- Guides a robot's cable harness from the centre of its turning column, under the swinging arm, to the arm's outer side.
- Datum: turning axis on the mounting face; X forward, Y left, Z up, mm.
- Mounting: three M8 threads at X −105, Y −200, −165 and −130.
- First clamp: the harness leaves along a ray at 197° from X, at Z 123. The clamp's middle is 180 out; its seat stands upright, 22 to the right of the ray, looking outward.
- Tie point: 247 out along the same seat, Z 54.
- A cloth boot round the harness runs from the column to the first clamp: 76 across at 131 out, and 47 across at its neck, from 155 to 164 out.
- Second clamp: upright seat at Y −309 facing the arm, middle at X −116, Z 53, harness sloping 22°.
- Both clamps: 44 mm bore, two M6 screws 66 apart.
- Beside the clamps the arm sweeps Y −103 to −243, down to about Z 65. The cable guard and clamp on its outer face reach Y −319, but stay above Z 100.
- The harness, 30 mm thick, tugs at every turn. Splash and knocks; 400 a year.

The two clamp seats stand on either side of the arm's path, so the piece is a low shelf under the arm with an upright at each end. One blank of 4 mm S235, laser-cut and bent twice through 90°, makes all of it and keeps the clamps in place relative to each other.

The two bend lines are not parallel. The post follows the harness's ray, turned 17°, and the fence stands parallel to the arm's plane.

An M6 thread in 4 mm sheet has only four turns, so the clamp screws get 8.7 mm holes for pressed-in nuts. The shelf has three 9 mm holes for M8. A lug behind the post has a 5.5 mm hole for the tie, and the fence has two more. Outside corners are rounded where the harness could chafe. Paint keeps off rust.

The part in CadQuery (millimetres):

```python
"""Turret bracket. Y is up, and the mounting face is at Y 335. The turning axis is at X 0, Z 26; X runs along the post, 17 degrees to the left of forward."""

import math
import cadquery as cq

SHEET = 4
BEND_K = 0.38
CLEAR = {3: 3.4, 4: 4.5, 5: 5.5, 6: 6.6, 8: 9, 10: 11, 12: 13.5, 16: 17.5, 20: 22}
CLINCH_SHANK = 8.7  # M6
BIG_SADDLE = dict(d=44, span=66, width=26, t=2, screw=6)
DRUM_TOP = 335
PAD_X = 105
POST_TURN, POST_SADDLE = 17, (-180, 458)
POST_Y, POST_TOP, POST_BACK, POST_FRONT, POST_BROW = BIG_SADDLE["d"] / 2, 505, -229, -166, -118
POST_LUG, POST_TIE_HOLE = (-255, 398), (-247, 389)  # a tie holds the harness to a lug behind the post: its upper corner and its hole
FENCE_Y, FENCE_BACK, FENCE_FRONT, FENCE_TAB = -309, -207, -88, 373
FENCE_SADDLE, FENCE_SLOPE, FENCE_TIE_HOLES = (-116, 388), 22, [(-197, 361), (-171, 361)]
SHELF_SCREWS = [(-PAD_X, y) for y in (-200, -165, -130)]


def polar(r, angle, centre=(0, 0)):
    return centre[0] + r * math.cos(math.radians(angle)), centre[1] + r * math.sin(math.radians(angle))


def plate(plane, corners):
    """A sheet through corners (u, v) or (u, v, radius). The first corner is sharp."""
    profile = cq.Workplane(plane).moveTo(*corners[0])
    for before, here, after in zip(corners, corners[1:], corners[2:] + corners[:1]):
        if len(here) == 2:
            profile = profile.lineTo(*here)
            continue
        p = cq.Vector(*here[:2])
        a, b = (cq.Vector(*before[:2]) - p).normalized(), (cq.Vector(*after[:2]) - p).normalized()
        half = math.acos(a.dot(b)) / 2
        reach = here[2] / math.tan(half)
        start, end = p + a * reach, p + b * reach
        middle = p + (a + b).normalized() * (here[2] / math.sin(half) - here[2])
        profile = profile.lineTo(start.x, start.y).threePointArc(middle, end)
    return profile.close().extrude(SHEET)


def allowance(angle, t=SHEET):
    return math.radians(abs(angle)) * t * (1 + BEND_K)


def saddle_holes(saddle, centre, heading):
    return [polar(saddle["span"] / 2, heading + side, centre) for side in (90, -90)]


def lip(t=SHEET):
    """What a square bend adds to each leg's inside length in the flat."""
    return allowance(90, t) / 2 - t


def turret_bracket():
    """A shelf on the turret, with a post on the arm's inner side and a fence on its outer side. The post's brow reaches over the boot's neck."""
    floor = DRUM_TOP + SHEET
    bend_top = floor + SHEET  # the bends have an inside radius of one sheet
    bend_z, bend_y = 2 * SHEET, FENCE_Y + SHEET
    axis = (0, SHEET + POST_Y)
    cos, sin = polar(1, POST_TURN)

    def shelf(x, y, *radius):
        """The X and Z of a point on the turret."""
        return (*polar(-y, 90 + POST_TURN, polar(x, POST_TURN, axis)), *radius)

    # post
    post = [(POST_BACK, bend_top), (POST_FRONT, bend_top),
            (POST_FRONT, 478, 6), (POST_BROW - 16, POST_TOP - 14, 10), (POST_BROW, POST_TOP - 14, 4), (POST_BROW, POST_TOP, 4), (POST_BACK, POST_TOP, 4),
            (POST_BACK, 446), (POST_BACK - 14, 436, 4), (POST_BACK - 14, POST_LUG[1], 3), (*POST_LUG, 4), (POST_LUG[0], 380, 4), (POST_BACK, 380, 3)]
    post_plate = (
        plate("XY", post)
        .pushPoints(saddle_holes(BIG_SADDLE, POST_SADDLE, 0)).circle(CLINCH_SHANK / 2).cutBlind(SHEET)
        .pushPoints([POST_TIE_HOLE]).circle(CLEAR[5] / 2).cutBlind(SHEET)
    )
    post_bend = (
        cq.Workplane("XZ", origin=(0, bend_top, 0))
        .moveTo((POST_BACK + POST_FRONT) / 2, SHEET / 2)
        .rect(POST_FRONT - POST_BACK, SHEET)
        .revolve(90, (0, bend_z), (-1, bend_z))
    )

    # shelf
    edge = [(POST_BACK, bend_z), (POST_FRONT, bend_z), (POST_FRONT, SHEET + 20 - lip(), 10),
            shelf(FENCE_FRONT, -105, 15), shelf(FENCE_FRONT, bend_y), shelf(FENCE_BACK, bend_y), shelf(FENCE_BACK, -190, 20),
            (POST_BACK, SHEET + 40 - lip(), 20)]
    shelf_plate = (
        plate(cq.Plane((0, floor, 0), (1, 0, 0), (0, -1, 0)), edge)
        .pushPoints([shelf(*p) for p in SHELF_SCREWS]).circle(CLEAR[8] / 2).cutBlind(SHEET)
    )

    # fence
    front = [(FENCE_FRONT, bend_top), (FENCE_BACK, bend_top),
             (FENCE_BACK, FENCE_TAB, 5), (-166, FENCE_TAB, 5), (-156, 408, 8), (-122, 436, 8), (FENCE_FRONT, 372, 6)]
    fence_x, fence_z = shelf(0, FENCE_Y)
    fence_plate = (
        plate(cq.Plane((fence_x, 0, fence_z), (cos, 0, sin), (-sin, 0, cos)), front)
        .pushPoints(saddle_holes(BIG_SADDLE, FENCE_SADDLE, FENCE_SLOPE)).circle(CLINCH_SHANK / 2).cutBlind(SHEET)
        .pushPoints(FENCE_TIE_HOLES).circle(CLEAR[5] / 2).cutBlind(SHEET)
    )
    fence_bend = (
        cq.Workplane(cq.Plane((axis[0], bend_top, axis[1]), (cos, 0, sin), (0, -1, 0)))
        .moveTo((FENCE_BACK + FENCE_FRONT) / 2, -FENCE_Y + SHEET / 2)
        .rect(FENCE_FRONT - FENCE_BACK, SHEET)
        .revolve(90, (0, -bend_y), (1, -bend_y))
    )

    return shelf_plate.union(post_bend).union(post_plate).union(fence_bend).union(fence_plate)


result = turret_bracket()
```
